A robot is lifted at its tail by a bow handle that stands on a 2 mm aluminium sheet, and the sheet alone would buckle, so a backing piece goes inside; we build 100 robots a year. Measured from the middle of the tail, two M5 screws hold the handle 62 mm to either side and 29 mm up, and the grip stands 41 mm out from the sheet. Lifting the laden tail takes 210 N; inside, the flat is 74 mm high, and an antenna nut sits 88 mm to one side and 28 mm up. Two track motors lie across the robot behind the sheet, level with its middle. Their axes are 27.2 mm from its inside, and come up to 2.5 mm nearer as the belts are tensioned. The motors are 45 mm in diameter from 26 to 93 mm to either side; their encoders, 38 mm in diameter, reach in to 12 mm.

Lifting puts 210 N × 41 mm = 8.6 N m into the sheet as a tilting moment. To spread it, the backing must press on the sheet well below the screws. I use a T of 4 mm 6061, laser-cut, with no other work.

The bar, 150 × 25 mm, joins both screws and stops 13 mm short of the antenna's centre. The leg, 40 mm wide, ends 33 mm below the middle, or 62 mm below the screws. The moment becomes 8.6 / 0.062 = 140 N at its lower end, which the sheet can take.

Between screw and leg the bar is twisted by half the moment: 4300 / (0.3 × 25 × 4²) = 36 MPa in shear. The leg is bent where it leaves the bar: 140 × 44.5 / (40 × 4² / 6) = 58 MPa. Both lie far below the yield of 6061-T6. A full rectangle would hit the motors, which come within 2.2 mm of the sheet. The T clears them even then: the bar passes 1.2 mm from the motors, and the leg 1.7 mm from their encoders. Corners have a 5 mm radius and the holes are 5.5 mm.

The model, in OpenSCAD:

```openscad
// Handle plate.

$fn = 96;

SIDES = [-1, 1];  // x runs across the tail and y up, from its middle
HANDLE_Y = 62;
HANDLE_UP = 29;
HANDLE_BAR_UP = 24;
// T-shaped plate that takes the handle's moment off the sheet
HANDLE_BAR = [150, 25];
HANDLE_LEG = [40, 57];
HANDLE_PLATE_T = 4;
CORNER_R = 5;
CLEAR_5 = 5.5;

module tee() {
    translate([0, HANDLE_BAR_UP]) {
        square(HANDLE_BAR, center = true);
        translate([-HANDLE_LEG[0] / 2, -HANDLE_LEG[1]])
            square(HANDLE_LEG);
    }
}

module outline() {
    difference() {
        // rounds the outer and the inner corners
        offset(r = -CORNER_R)
            offset(r = 2 * CORNER_R)
                offset(delta = -CORNER_R)
                    tee();
        for (s = SIDES)
            translate([s * HANDLE_Y, HANDLE_UP])
                circle(d = CLEAR_5);
    }
}

linear_extrude(height = HANDLE_PLATE_T)
    outline();
```
